Gas chamber of a small nitrogen spring that is screwed into a press tool from the front. Heights run forward from the chamber's rear end.

- It must pass a hole of 14.4 mm.
- Threaded head: rear face at 34, M12 x 0.75 inside up to 44.3, then a 10 H7 bore from 46.8 forward. The joint must be gas-tight ahead of the thread and is clamped with 5.9 kN.
- The rod seal in that bore needs a face at 50.2 to keep it in place.
- Rod: 5.98 mm shank; 8.1 mm collar with a front cone of 59° to the axis. The cone's rim must stop at 45.5, and the collar travels 24 mm back from there.
- The collar's guide ring runs in an 8.5 H7 bore.
- Rear plug: M11 x 0.75 from 2.5 to 10.3; 9.47 spigot to 16.5, ending in a 45° cone down to 8.5; O-ring for a 9.5 H7 bore at 14.25. Its key needs 11.2 mm of width down to 2.2.
- Pressure 480 bar, with no yield at twice that.
- Yearly need: 10,000.

Everything inside enters from the rear, so the bores step down from there: 11.2, 11, 10.2, 9.5, 8.5 and 6.6 mm. The drill's point leaves the 59° cone that stops the rod, and the lip ahead of it is solid with the tube.

The outside is 13.5 mm, which clears the hole by 0.45 mm a side. The front thread's relief, 10.9 mm over the 8.5 mm bore, is the critical wall at 1.2 mm. At 480 bar its hoop stress is 197 MPa; at twice that, hoop stress plus pressure reach 490 MPa. Quenched and tempered 42CrMo4 yields at about 750 MPa, so I turn the tube from that bar, ream the bore and blacken the part.

The 9.97 mm nose carries an O-ring groove with its floor 0.75 mm from the head's bore, which squeezes a 1 mm cord by 25%. With only 0.03 mm of play on the diameter, the rubber has almost no gap to extrude into. The nose's end face keeps the rod seal in place. At the rear, a 45° seat takes the plug and also leads the guide ring into its bore.

The part in CadQuery (millimetres):

```python
"""Tube. Origin: the base."""

from math import radians, tan
import cadquery as cq

HEAD_L = 35
TUBE_D, TUBE_L = 13.5, 34
STROKE = 22
RESERVE = 1
OVERTRAVEL = 1  # the rod's tip can sink this far under the head's front face before the rod bottoms
BODY_L, STAND_OUT = TUBE_L + HEAD_L, STROKE + RESERVE
TRAVEL = STAND_OUT + OVERTRAVEL
BASE_CHAMFER = 0.5
SPIGOT_PLAY = 0.03  # on the diameter, in an H7 bore: the gap behind each O-ring, too narrow for it to extrude
BREAK, LEAD_ANGLE, THREAD_CHAMFER = 0.2, 25, 0.5
POINT_ANGLE = 59  # half of a drill's point
CORD, GLAND_DEPTH, GLAND_W, LAND = 1, 0.75, 1.5, 0.8  # static O-rings, squeezed 25%
RUN_OUT = 1.2
BACKUP_AT = 14.3
BACKUP_T = 1.2
SEAL_D = 10
SEAL_ROOM = 3.3
JOINT_D = 12
JOINT_L = 10.3
RELIEF_D = 10.9
SEAL_Z = BODY_L - BACKUP_AT - BACKUP_T
TUBE_TOP, NOSE_D = SEAL_Z - SEAL_ROOM, SEAL_D - SPIGOT_PLAY
TUBE_GLAND_Z, NOSE_Z = TUBE_TOP - LAND - GLAND_W / 2, TUBE_L + JOINT_L + RUN_OUT
BORE_D, BORE_DRILL, LIP_D, STOP_Z = 8.5, 8.3, 6.6, 45.5  # the bore is reamed H7; the drill's point leaves the rod's stop
REAMED_Z = STOP_Z - 0.7
PLUG_D, PLUG_CORE, PLUG_DEPTH, PLUG_BORE = 11, 10.2, 10.5, 9.5  # M11 x 0.75
SKIRT_D, SKIRT_DEPTH = 11.2, 3.5  # room for the plug's key
COLLAR_D = 8.1
COLLAR_T = 1.7
HEEL_T = 0.8
BAND_W = 2.4
BAND_SIDE_PLAY = 0.1
COLLAR_L = COLLAR_T + BAND_W + BAND_SIDE_PLAY + HEEL_T
PLUG_L = STOP_Z - COLLAR_L - TRAVEL  # its end is the rod's inner stop
PLUG_SEAT = (PLUG_BORE - BORE_D) / 2


def lead(large, small, angle=LEAD_ANGLE):
    """Length of a cone from one diameter to the other, at that angle to the axis."""
    return (large - small) / 2 / tan(radians(angle))


def turned(steps):
    """A solid of revolution about Z, from the (diameter, height) corners of its outline."""
    points = [(d / 2, z) for d, z in steps]
    return cq.Workplane("XZ").polyline(points).close().revolve(360, (0, 0, 0), (0, 1, 0))


def gland(bore, z):
    """The groove for an O-ring that seals in that bore."""
    floor = bore / 2 - GLAND_DEPTH
    return (
        cq.Workplane("XY", origin=(0, 0, z - GLAND_W / 2))
        .circle(floor + CORD)
        .circle(floor)
        .extrude(GLAND_W)
    )


body = turned([
    (0, 0),
    (TUBE_D - 2 * BASE_CHAMFER, 0),
    (TUBE_D, BASE_CHAMFER),
    (TUBE_D, TUBE_L),
    (RELIEF_D, TUBE_L),
    (RELIEF_D, TUBE_L + GLAND_W),
    (JOINT_D, TUBE_L + GLAND_W),
    (JOINT_D, TUBE_L + JOINT_L - THREAD_CHAMFER),
    (JOINT_D - 2 * THREAD_CHAMFER, TUBE_L + JOINT_L),
    (RELIEF_D, TUBE_L + JOINT_L),
    (RELIEF_D, NOSE_Z),
    (NOSE_D, NOSE_Z + lead(RELIEF_D, NOSE_D)),
    (NOSE_D, TUBE_TOP - BREAK),  # centres the tube in the rod seal's bore, and keeps the seal there
    (NOSE_D - 2 * BREAK, TUBE_TOP),
    (0, TUBE_TOP),
])

point_z = STOP_Z - lead(BORE_DRILL, COLLAR_D, POINT_ANGLE)
bore = turned([
    (0, 0),
    (SKIRT_D, 0),
    (SKIRT_D, SKIRT_DEPTH),
    (PLUG_D, SKIRT_DEPTH),
    (PLUG_D, PLUG_DEPTH),
    (PLUG_CORE, PLUG_DEPTH),
    (PLUG_CORE, PLUG_DEPTH + RUN_OUT),
    (PLUG_BORE, PLUG_DEPTH + RUN_OUT + lead(PLUG_CORE, PLUG_BORE)),
    (PLUG_BORE, PLUG_L - PLUG_SEAT),
    (BORE_D, PLUG_L),  # the plug's seat, which also leads the guide ring in
    (BORE_D, REAMED_Z),  # gas chamber
    (BORE_DRILL, REAMED_Z),
    (BORE_DRILL, point_z),
    (LIP_D, point_z + lead(BORE_DRILL, LIP_D, POINT_ANGLE)),  # the rod's stop
    (LIP_D, TUBE_TOP),
    (0, TUBE_TOP),
])

result = body.cut(gland(SEAL_D, TUBE_GLAND_Z)).cut(bore)
```
